One handle releases both module-lock bars of a carrier's deck. This part is the shaft between them. x runs from the carrier's centreline, left positive; the shaft turns about x.

- Two plastic bushes carry it, bore 22.5 mm, with flanges whose inner faces are at x ±187.2. It must not wander endways, and it is pushed in from the right through both.
- Lock bars at x ±300: each has a 40 mm wide upright plate whose front face lies 5 mm behind the shaft's axis when locked. A spring pulls it forward against the shaft with 40 N, rising to 57 N.
- A quarter turn must push both plates back 5 mm, and they must stay there with the handle let go.
- Handle at the right end: an 11.9 mm tang, 28 mm long, with an M5 cross thread 14 mm from its shoulder. The shoulder sits at x -385.
- Wet and gritty; 40 a year.

The shaft goes in through two bushes, so nothing on it may be larger than its bearing diameter. I saw it from 22.225 mm bright C45 bar, 720 mm long, and cut the cams into it as flats. Bare C45 would rust in the wet, so it is zinc plated after cutting, and the pin holes are reamed last.

At each bar one flat lies 5 mm from the axis and a second, a quarter turn on, lies 10 mm from it. Turning swaps them and moves the plate 5 mm. On the way the plate rides over the round at 11.1 mm and drops back 1.1 mm onto the second flat, so the spring itself holds the lock open. The flats are 46 mm long for a 40 mm plate.

Two reamed cross holes at x ±184 take 6 mm pins, pressed in after the shaft, which run 0.2 mm inside the bush flanges.

The right end has a 12 mm bore, 30 mm deep, for the tang. A 5.5 mm cross hole with a milled seat takes its screw.

The part in build123d (millimetres):

```python
"""Lock rod."""

from math import radians, tan
from build123d import *

SIDES = (-1, 1)
T5 = 4.76
CLEAR = {3: 3.4, 4: 4.5, 5: 5.5, 6: 6.6, 8: 9, 10: 11, 12: 13.5, 16: 17, 20: 21}
PIN_FIT = 0.02
CONE = tan(radians(31))  # height of a drill's point, per radius
HULL_X = 195
HULL_IN = HULL_X - T5
RAIL_X = 300
LOCK_TRAVEL = 5
ROD_D = 22.225
ROD_FROM = -385
ROD_TO = 335
ROD_PIN = 6
CAM_SHUT, CAM_L = 5, 46  # a cam's deep flat, from the axis; the shallow one lies a quarter turn on
CAM_OPEN = CAM_SHUT + LOCK_TRAVEL
TANG_D, TANG_L, TANG_FLAT = 12, 28, 14  # the handle's tang in the camshaft, and the seat of its screw
TANG_X = ROD_FROM + TANG_L / 2
BUSH_FLANGE_H = 3
ROD_PINS = [s * (HULL_IN - BUSH_FLANGE_H - ROD_PIN / 2 - 0.2) for s in SIDES]


def outline(points, plane=Plane.XY):
    """A flat face through (u, v) corners; a third number rounds that corner, a negative one chamfers it."""
    with BuildSketch(plane) as face:
        Polygon(*[p[:2] for p in points], align=None)
        for u, v, size in (p for p in points if len(p) == 3 and p[2]):
            corner = face.vertices().sort_by_distance((u, v, 0))[0]
            fillet(corner, size) if size > 0 else chamfer(corner, -size)
    return face.sketch


def half_section(*points):
    """The (radius, z) outline of a turned piece."""
    return outline(points, Plane.XZ)


def facing(way, x, y, z):
    """The place at x, y, z whose own z points that way."""
    return Plane((x, y, z), (0, 1, 0) if abs(way[0]) > 0.9 else (1, 0, 0), way).location


ACROSS = Plane.YZ  # sketches of y and z

depth, bore = TANG_L + 2, TANG_D / 2
with BuildPart() as rod:
    with BuildSketch(ACROSS.offset(ROD_FROM)):
        Circle(ROD_D / 2)
    extrude(amount=ROD_TO - ROD_FROM)
    with Locations(*[(s * RAIL_X, (CAM_SHUT + ROD_D / 2), 0) for s in SIDES], *[(s * RAIL_X, 0, CAM_OPEN + ROD_D / 2) for s in SIDES]):
        Box(CAM_L, ROD_D, ROD_D, mode=Mode.SUBTRACT)
    with Locations((TANG_X, CAM_OPEN + ROD_D / 2, 0)):
        Box(TANG_FLAT, ROD_D, ROD_D, mode=Mode.SUBTRACT)
    with Locations(*[(x, 0, 0) for x in ROD_PINS]):
        Hole((ROD_PIN - PIN_FIT) / 2)
    with Locations(facing((-1, 0, 0), ROD_FROM, 0, 0)):
        add(revolve(half_section((0, 0), (bore, 0), (bore, -depth), (0, -depth - bore * CONE)), Axis.Z, mode=Mode.PRIVATE), mode=Mode.SUBTRACT)
    with Locations(facing((0, 1, 0), TANG_X, 0, 0)):
        Hole(CLEAR[5] / 2)

result = rod.part
```
